Three inductive sensors watch the lift of a tape expander: lower limit, home and upper limit. They are M8 types, rated for 4 mm on steel. The carriage that passes them is aluminium, which they detect only at a much shorter distance, so it needs a target.

The datum is the middle of the carriage's side face, with the lift at home. That face is 12 high, with at least 90 of flat length. The sensors' faces stand 5.5 mm off it. Lower limit: 19 forward, 9 below. Home: 19 rearward, 6 below. Upper limit: in the middle, 79 above. The carriage travels 70 upward at up to 50 mm/s, with 2 of overrun at each end. Each sensor can be set 3 up or down from its place, and the limits are set to trip 1 before the overrun ends.

The home sensor should switch at the target's edge. Nothing may touch a sensor in passing. Light grease mist is possible. We build 60 machines a year, with one target each.

An inductive sensor wants flat steel, so the target is a strip of galvanised sheet. It is cut by laser and needs no bend or coating.

It is 3 mm thick. That leaves 5.5 − 3 = 2.5 mm to the sensors, safely inside their 4 mm range and wide enough to pass without touching.

One strip serves all three. It is 52 mm long, so it reaches 26 each way from the middle, 3 mm past the outer sensors' faces at 19 + 4. It is 12 high like the carriage. At home its lower edge is therefore 6 mm below the middle, at the centre of the home sensor, which sees an edge there. The limits trip 1 mm into the overrun, when the strip's edges are 7 mm below and 77 mm above the middle. Their sensors are therefore set about 2 mm from their places, the lower one up and the upper one down.

Two M3 button-head screws hold it, 9 mm each side of the middle. Their heads pass between the sensors' lanes, so each sensor meets plain sheet.

The model, in FreeCAD:

```python
"""Sensor flag, drawn lying flat. The origin is the middle of the carriage's side face; x points rearward, y up and z toward the sensors."""

import FreeCAD as App
import Part
from FreeCAD import Vector

CLEAR = {3: 3.4, 4: 4.5, 5: 5.5, 6: 6.6, 8: 9}
CARRIAGE_T = 12
FLAG_T, FLAG_L, FLAG_SCREW_Y = 3, 52, (-9, 9)

flag = Part.makeBox(FLAG_L, CARRIAGE_T, FLAG_T, Vector(-FLAG_L / 2, -CARRIAGE_T / 2, 0))
for y in FLAG_SCREW_Y:
    flag = flag.cut(Part.makeCylinder(CLEAR[3] / 2, FLAG_T, Vector(y, 0, 0)))

result = flag
Part.show(result)
```
